- Purpose: hold one half of a zero mark for a robot's forearm roll joint. A 6 mm gauge pin must pass through this part into the turning ring only at zero.
- Datum: front edge of the fixed aluminium housing, measured along the joint's axis.
- Housing: a flat 125 mm from the axis, 55 mm wide, usable from 4 to 75 mm behind the edge.
- Turning ring: 131 mm radius, beginning 70 mm ahead of the edge. Its reamed 6 mm radial hole is 76 mm ahead, and at zero it stands over the middle line of the flat.
- Everything between is within 131 mm radius, and the ring must turn freely underneath.
- Taken off and refitted, the part must come back to the same place.
- Somebody may lean on it: 500 N at the pin.
- Oil mist and dust; 200 a year.

The pin hole must hang 80 mm ahead of any place to screw to, so the part is a foot with a finger. Its whole side outline is milled from one steel block, 30 mm wide; a bent or welded bracket would hold the hole less truly.

The finger is 18 mm thick. Leaning on it with 500 N gives 500 × 80 / 1,620 = 25 N/mm² at its root, and bends it by about 0.03 mm. Its underside is 14 mm above the flat, 8 mm clear of the ring. An 8.5 mm radius eases the inner corner.

The foot is 40 × 30 mm and takes two M8 screws with sunk heads. Screws alone would let it shift within their holes, so two 5 mm pins, 34 mm apart, locate it. One enters a reamed hole. The other enters a short slot and only stops rotation, so the two can't fight over their spacing.

The part in build123d (millimetres):

```python
"""Roll zero block. Its finger lies over the turning ring: with the roll joint at zero, one pin goes through both.
The origin lies on the housing's flat, under the middle of the foot and 24 behind the housing's front edge; x points ahead, and z away from the joint's axis."""

import math
from typing import NamedTuple
from build123d import *

SLIP = 0.02
DOWEL_FLOAT = 2  # a dowel's slot is so much longer than wide
HERE = Location()
DOWN = Rot(180, 0, 0)  # frames whose z points along -z and -y
NEAR = Rot(90, 0, 0)
PITCH = {3: 0.5, 4: 0.7, 5: 0.8, 6: 1, 8: 1.25, 10: 1.5, 12: 1.75, 16: 2, 20: 2.5}
TAP_DRILL = {3: 2.5, 4: 3.3, 5: 4.2, 6: 5, 8: 6.8, 10: 8.5, 12: 10.2, 16: 14, 20: 17.5}
CLEARANCE = {3: 3.4, 4: 4.5, 5: 5.5, 6: 6.6, 8: 9, 10: 11, 12: 13.5, 16: 17.5}  # ISO 273, medium
COUNTERBORE = {4: 8, 5: 10, 6: 11, 8: 15, 10: 18, 12: 20, 16: 26}
WASHERS = {8: (16, 1.6), 10: (20, 2)}  # ISO 10673: hardened, and captive on the screws that bear on cast aluminium


class Holes(NamedTuple):
    """Like holes that go into a face, against its z. With a pitch they are tapped to depth, and drilled further."""
    face: Location
    points: list
    d: float
    depth: float
    pitch: float = 0
    drilled: float = 0

    def on(self, frame):
        return self._replace(face=frame * self.face)

    @property
    def core(self):
        return TAP_DRILL[self.d] if PITCH.get(self.d) == self.pitch else self.d - self.pitch

    @property
    def mouths(self):
        return [self.face * Pos(x, y) for x, y in self.points]


class Bolts(NamedTuple):
    """Screws through a joint face, whose z points to their heads; the heads bear at grip above it."""
    face: Location
    points: list
    size: int
    length: int
    grip: float
    washer: bool = False

    def on(self, frame):
        return self._replace(face=frame * self.face)

    @property
    def seats(self):
        return [self.face * Pos(x, y, self.grip) for x, y in self.points]

    @property
    def shank(self):
        return self.length - (WASHERS[self.size][1] if self.washer else 0)

    @property
    def tapped(self):
        depth = math.ceil(self.shank - self.grip + 1.5 * PITCH[self.size])
        return Holes(self.face, self.points, self.size, depth, PITCH[self.size], math.ceil(depth + 2 * PITCH[self.size]))

    def tapped_through(self, wall):
        return Holes(self.face, self.points, self.size, wall + 2 * PITCH[self.size], PITCH[self.size], wall + 4 * PITCH[self.size])

    @property
    def clear(self):
        return Holes(self.face * Pos(0, 0, self.grip), self.points, CLEARANCE[self.size], self.grip + 0.5)

    def sunk(self, depth):
        return Holes(self.face * Pos(0, 0, self.grip + depth), self.points, WASHERS[self.size][0] + 2 if self.washer else COUNTERBORE[self.size], depth)


class Dowel(NamedTuple):
    """A pin that clocks two pieces, half in each; it is pressed into the one below the face."""
    face: Location
    point: tuple
    d: int
    length: int

    def on(self, frame):
        return self._replace(face=frame * self.face)

    @property
    def place(self):
        return self.face * Pos(*self.point, -self.length / 2)

    @property
    def below(self):
        return Holes(self.face, [self.point], self.d, self.length / 2 + 1)

    @property
    def above(self):
        return Holes(self.face * Pos(*self.point) * DOWN, [(0, 0)], self.d, self.length / 2 + 3)

    @property
    def slot(self):
        """Instead of the hole above, where a spigot or another pin locates the piece: its x points away from the middle, so that this pin only clocks."""
        return self.above._replace(face=self.above.face * Rot(0, 0, -math.degrees(math.atan2(*self.point[::-1]))), d=self.d + SLIP)


def zero_hole(face):
    """One of a reamed pair, one on each side of a joint: the gauge pin enters both only with that joint at zero."""
    return Holes(face, [(0, 0)], 6, 8)


BLOCK_WIDTH = 30
BLOCK_SIDE = [(-20, 0), (20, 0), (20, 14, 8.5), (106, 14), (106, 32), (26, 32, 10), (20, 38), (-20, 38)]
BLOCK_BOLTS = Bolts(HERE, [(-10, 0), (10, 0)], 8, 45, 30)
BLOCK_DOWELS = [Dowel(HERE, (side * 14, side * 10), 5, 16) for side in (1, -1)]
BLOCK_ZERO = zero_hole(Pos(100, 0, 32))._replace(depth=19)


def outline(points, plane=Plane.XY):
    """A sketch through (u, v) corners; a third number is that corner's radius."""
    with BuildSketch(plane) as sketch:
        Polygon(*[point[:2] for point in points], align=None)
        for u, v, radius in (point for point in points if len(point) == 3):
            fillet(sketch.vertices().sort_by_distance((u, v))[0], radius)
    return sketch.sketch


def turn(profile, frame=HERE, mode=Mode.ADD, arc=(0, 360)):
    """Revolves (radius, z) corners about the frame's z."""
    revolve(frame * Rot(0, 0, arc[0]) * outline(profile, Plane.XZ), Axis(frame), arc[1] - arc[0], mode=mode)


def pad(points, z0, z1, frame=HERE, taper=0, mode=Mode.ADD):
    """Extrudes an outline from z0 to z1 of the frame; with a taper it narrows on the way."""
    way = Axis(frame).direction * (1 if z1 > z0 else -1)
    extrude(frame * Pos(0, 0, z0) * (outline(points) if z1 > z0 else Rot(180, 0, 0) * outline([(p[0], -p[1], *p[2:]) for p in points])), abs(z1 - z0), way, taper=taper, mode=mode)


def drill(*patterns):
    """Threads stand at their major diameter, with the tap drill beyond them."""
    cuts = []
    for holes in patterns:
        steps = [(holes.core / 2, -holes.depth), (holes.core / 2, -holes.drilled), (0, -holes.drilled)] if holes.drilled > holes.depth else [(0, -holes.depth)]
        with BuildPart() as tool:
            turn([(0, 1), (holes.d / 2, 1), (holes.d / 2, -holes.depth), *steps])
        cuts += [mouth * tool.part.solid() for mouth in holes.mouths]
    add(cuts, mode=Mode.SUBTRACT)


def dowel_slot(slot):
    """With round ends, and as wide as its dowel"""
    with BuildSketch() as sketch:
        SlotCenterToCenter(DOWEL_FLOAT, slot.d)
    extrude(slot.face * sketch.sketch, -slot.depth, mode=Mode.SUBTRACT)


with BuildPart() as block:
    pad(BLOCK_SIDE, -BLOCK_WIDTH / 2, BLOCK_WIDTH / 2, NEAR)
    drill(BLOCK_BOLTS.clear, BLOCK_BOLTS.sunk(8), BLOCK_ZERO, BLOCK_DOWELS[0].above)
    dowel_slot(BLOCK_DOWELS[1].slot)

result = block.part
```
